Fixed toothed ring and housing of a strain wave reducer. Lengths run from the motor adapter's face (0) toward the output.
- Meshes with a flexible cup: 100 teeth, module 0.5, 20° involutes shifted by 1.2, tips 52.2 mm when round, from -2.5 to 6.5. They are thickest at 3, and each flank tapers by 0.011 mm per mm toward both ends. A cam from -2 to 5 lifts them at two opposite places and springs the cup into a cone: by 0.62 mm at -2.5, 0.5 mm at 1.5 and 0.35 mm at 6.5. Toward the mouth the flanks' taper cancels this cone, and the tips fall off by 0.1 mm a side from 1.5 to -2.5. Each cup is hobbed to suit its measured ring and cam. Ratio 50 to 1, cup as output.
- Behind its teeth the cup is 49.6 mm across.
- Motor adapter: 56 mm H7 bore, entered by 3 mm and deeper than that; six M5 screws on an 82 mm circle, from 0°; O-ring 66 x 2 mm.
- Frame: face at 10, 72 mm H7 bore, six M5 bolts midway between those screws.
- Bearing ring: face at 21.5, 70 mm across, spigot 57.02 mm back to 16.5; twelve M3 screws on 64 mm, from 0°, entering 5.6 mm; O-ring 57 x 1 mm.
- Torque 98 N m; 5.8 kN at 38.
- 5,000 a year, greased.

Fifty to one with a 100-tooth cup needs 102 teeth here. I cut them in the housing itself, so that no joint between teeth and housing has to carry 98 N m or add run-out. Ductile iron is sand cast near to shape, turned on both sides and broached.

At the middle of the cam's width, ring tips at 51.8 mm engage the lifted cup 0.7 mm deep and clear it by 0.3 mm on the short axis. Roots at 53.5 mm leave 0.15 mm over its tips there, and 0.13 mm at the cup's mouth. The flanks stand at 23.5° and curve away inside 52.3 mm, so that entering tips don't strike. The 57 mm chamber behind is wider than the roots: the broach runs out freely, and the chamber's mouth centres the bearing's spigot.

The barrel is 70 mm, which leaves a 6.5 mm wall for M3 threads 7 mm deep. The flange is 93 mm across and 10 mm thick, with threads and plain holes in turn. At the bolt circle 98 N m is only 2.4 kN over six bolts.

The part in CadQuery (millimetres):

```python
"""Circular spline."""

import math
import cadquery as cq

EDGE = 0.4  # usual chamfer
LEAD = 0.3  # lead-in of small seats
SINK = 0.2  # chamfer at the mouth of a hole
DRILL_POINT = 140
PITCH = {3: 0.5, 5: 0.8, 6: 1.0}  # metric coarse threads
MODULE = 0.5
CUP_TEETH = 100
RING_TEETH = CUP_TEETH + 2
LIFT = MODULE  # the cam lifts the cup's rim so far on its long axis
PRESSURE_ANGLE = 20
SHIFT = 1.2
CUP_TIP_D = MODULE * (CUP_TEETH + 2 + 2 * SHIFT)
RING_TIP_D = 51.8  # the teeth engage 0.7 deep on the long axis, and clear by 0.3 on the short one
TIP_CLEARANCE = 0.15
RING_ROOT_D = CUP_TIP_D + 2 * (LIFT + TIP_CLEARANCE)
MESH_D, RING_FLANK = 52.5, 23.5  # here the ring's flank, at this angle, is tangent to a lifted cup tooth
RING_KNEE_D, RING_EASE_R = 52.3, 0.6  # inside this the flank curves away, so that the cup's tips enter 0.06 clear
FLANK_PLAY = 0.005  # a side, at the middle of the cam's width on the long axis; the teeth beside that axis take it up
PILOT_D, PILOT_H = 56, 3  # h7, centres the motor adapter
FLANGE_D, FLANGE_T = 93, 10
STEP_D, STEP_Z, STEP_R = 72, 15.5, 0.4  # h7, centres the unit in the host's frame
BODY_D, SEAM_Z = 70, 21.5
MOUNT_PCD, MOUNT_N = 82, 6  # plain holes for M5 bolts (ISO 273), and as many M5 threads between them
MOUNT_HOLE, MOUNT_THREAD = 5.5, 5
RING_TEETH_Z = 7.5  # end of the internal teeth
CHAMBER_D, CHAMBER_Z = 57, 10.1  # grease chamber behind the teeth; its H7 mouth centres the bearing
JOINT_GROOVE_D = 59.5
JOINT_GROOVE_H = 0.8
INPUT_GROOVE_D = 66.5
INPUT_GROOVE_W = 2.6
INPUT_GROOVE_H = 1.5
SCREW_PCD = 64
SCREW_N = 12
SCREW_D = 3
SCREW_THREAD_H = 7
SCREW_DRILL_H = 9
OUTPUT_ANGLE = 9
CROWN_Z, LEAD_TAPER = 3, 0.011  # the cup's teeth are thickest at the crown and taper toward both ends, in mm a flank for each mm of length
CAM_Z = -2
CAM_W = 7
WAVE_ANGLE = 90
RING_PHASE = WAVE_ANGLE + (OUTPUT_ANGLE - WAVE_ANGLE) * CUP_TEETH / RING_TEETH  # brings tooth to gap on the long axis
BALL_Z = CAM_Z + CAM_W / 2


def turned(*corners):
    """A solid of revolution about Z, through corners given as (diameter, length)."""
    return cq.Workplane("XZ").polyline([(d / 2, z) for d, z in corners]).close().revolve(360, (0, 0, 0), (0, 1, 0))


def rims(part, *places):
    """The round edges at (diameter, length)."""
    return part.edges("%CIRCLE").filter(
        lambda e: any(abs(2 * e.radius() - d) < 1e-4 and abs(e.Center().z - z) < 1e-4 for d, z in places)
    )


def around(tool, pcd, n, start=0):
    """Copies of a tool, evenly spaced on a pitch circle."""
    return cq.Workplane("XY").polarArray(pcd / 2, start, 360, n).eachpoint(tool.val())


def through_hole(d, z0, z1):
    """What a through hole takes away, with both mouths chamfered."""
    mouth = d + 2 * SINK
    return turned((0, z0), (mouth, z0), (d, z0 + SINK), (d, z1 - SINK), (mouth, z1), (0, z1))


def blind_thread(d, top, thread_h, drill_h):
    """What a hole that is tapped part of its way takes away, down from top."""
    core = d - PITCH[d]
    tip = top - drill_h - core / 2 / math.tan(math.radians(DRILL_POINT / 2))
    return turned((0, top), (d + 2 * SINK, top), (d, top - SINK), (d, top - thread_h), (core, top - thread_h), (core, top - drill_h), (0, tip))


def cup_tooth_half(r, z):
    """Half the thickness of a cup tooth at radius r and length z, in radians."""
    alpha, pitch_r = math.radians(PRESSURE_ANGLE), MODULE * CUP_TEETH / 2
    there, taper = math.acos(pitch_r * math.cos(alpha) / r), LEAD_TAPER * abs(z - CROWN_Z) / pitch_r
    return (math.pi / 2 + 2 * SHIFT * math.tan(alpha)) / CUP_TEETH + (math.tan(alpha) - alpha) - (math.tan(there) - there) - taper


def ring_gap():
    """What one gap of the ring takes away. It has a round root, straight flanks, and arcs that ease these toward the tips."""
    slope, touch = math.radians(RING_FLANK), MESH_D / 2 - LIFT
    apex = MESH_D / 2 + (touch * cup_tooth_half(touch, BALL_Z) + FLANK_PLAY) / math.tan(slope)  # where the two flanks would meet
    root_r = (apex - RING_ROOT_D / 2) * math.sin(slope) / (1 - math.sin(slope))
    top, knee = ((x, (apex - x) * math.tan(slope)) for x in (RING_ROOT_D / 2 - root_r * (1 - math.sin(slope)), RING_KNEE_D / 2))

    def ease(angle):
        """The point of the easing arc where its radius is at this angle to the gap's axis."""
        a = math.radians(angle)
        return (
            knee[0] + RING_EASE_R * (math.sin(slope) - math.cos(a)),
            knee[1] + RING_EASE_R * (math.cos(slope) - math.sin(a)),
        )

    last = 20  # the arc ends in the open bore, short of the next gap
    middle, end = ease((90 - RING_FLANK + last) / 2), ease(last)
    return (
        cq.Workplane("XY", origin=(0, 0, -PILOT_H))
        .moveTo(*top)
        .lineTo(*knee)
        .threePointArc(middle, end)
        .lineTo(end[0], -end[1])
        .threePointArc((middle[0], -middle[1]), (knee[0], -knee[1]))
        .lineTo(top[0], -top[1])
        .threePointArc((RING_ROOT_D / 2, 0), top)
        .close()
        .extrude(PILOT_H + CHAMBER_Z)
    )


groove_out = INPUT_GROOVE_D + 2 * INPUT_GROOVE_W
housing = turned(
    (RING_TIP_D, -PILOT_H), (PILOT_D, -PILOT_H), (PILOT_D, 0), (FLANGE_D, 0), (FLANGE_D, FLANGE_T), (STEP_D, FLANGE_T),
    (STEP_D, STEP_Z - (STEP_D - BODY_D) / 2), (BODY_D, STEP_Z), (BODY_D, SEAM_Z), (JOINT_GROOVE_D, SEAM_Z),
    (JOINT_GROOVE_D, SEAM_Z - JOINT_GROOVE_H), (CHAMBER_D, SEAM_Z - JOINT_GROOVE_H), (CHAMBER_D, CHAMBER_Z), (RING_TIP_D, RING_TEETH_Z))
housing = rims(housing, (PILOT_D, -PILOT_H), (FLANGE_D, 0), (FLANGE_D, FLANGE_T), (BODY_D, SEAM_Z)).chamfer(EDGE)
housing = rims(housing, (RING_TIP_D, -PILOT_H), (CHAMBER_D, SEAM_Z - JOINT_GROOVE_H)).chamfer(LEAD)
housing = rims(housing, (STEP_D, FLANGE_T)).fillet(STEP_R)
housing = (
    housing
    .cut(turned((INPUT_GROOVE_D, 0), (groove_out, 0), (groove_out, INPUT_GROOVE_H), (INPUT_GROOVE_D, INPUT_GROOVE_H)))
    .cut(around(through_hole(MOUNT_THREAD, 0, FLANGE_T), MOUNT_PCD, MOUNT_N))
    .cut(around(through_hole(MOUNT_HOLE, 0, FLANGE_T), MOUNT_PCD, MOUNT_N, 180 / MOUNT_N))
    .cut(around(blind_thread(SCREW_D, SEAM_Z, SCREW_THREAD_H, SCREW_DRILL_H), SCREW_PCD, SCREW_N))
    .cut(around(ring_gap(), 0, RING_TEETH, RING_PHASE))  # internal teeth
)

result = housing
```
